The drive wheels of a warehouse sweeper are hub motors, and each needs a cover for its outer face. That face is flat and 124 mm across, inside a 152 mm tyre, with three M4 threads 6 mm deep, 120° apart on a 51 mm radius. The cap turns with the wheel at up to 151 rpm and may brush against racks, so it should stand out less than 10 mm. It carries no other load. Annual need: 3,000.

A cover that may rub along racks should be smooth, tough and shallow. I mould it in ABS; 3,000 a year justify a simple two-plate mould with no slides.

The rim is a flat ring 2.5 mm thick that lies on the motor's face. It is just under 122 mm across, so it stays inside the hub's edge and off the tyre. Three 4.5 mm holes take M4 × 8 screws: 2.5 mm of plastic leaves 5.5 mm of screw for the 6 mm threads.

Inside the screws, the middle rises by 3.5 mm as a shallow dish with the same wall. The step stiffens the thin disc, and the cap still stands out only 6 mm. The outer edge is rounded where it could catch, and its side has draft for the mould.

The model, in CadQuery:

```python
"""Hub cap."""

import cadquery as cq

CLEAR = {3: 3.4, 4: 4.5, 5: 5.5, 6: 6.6, 8: 9}  # clearance holes
HUB_D = 124
CAP_SCREW_R = 51
CAP_WALL = 2.5

# the rim leans in by 0.2 between z = -5 and the top of the flange
rim_r = HUB_D / 2 - 1 - 0.2 * 5 / (5 + CAP_WALL)

piece = (
    cq.Workplane("XZ")
    .polyline(
        [
            (0, 6 - CAP_WALL),
            (37.4, 6 - CAP_WALL),
            (44.4, 0),
            (rim_r, 0),
            (HUB_D / 2 - 1.2, CAP_WALL),
            (45, CAP_WALL),
            (38, 6),
            (0, 6),
        ]
    )
    .close()
    .revolve(360, (0, 0), (0, 1))
)

# round the circular edges: (edge radius, fillet radius)
for edge_r, fillet_r in ((HUB_D / 2 - 1.2, 1.5), (45, 4), (38, 8), (37.4, 6)):
    piece = (
        piece.edges("%CIRCLE")
        .filter(lambda e: abs(e.radius() - edge_r) < 1e-3)
        .fillet(fillet_r)
    )

screw_holes = (
    cq.Workplane("XY", origin=(0, 0, -1))
    .polarArray(CAP_SCREW_R, 90, 360, 3)
    .circle(CLEAR[4] / 2)
    .extrude(5)
)

result = piece.cut(screw_holes)
```
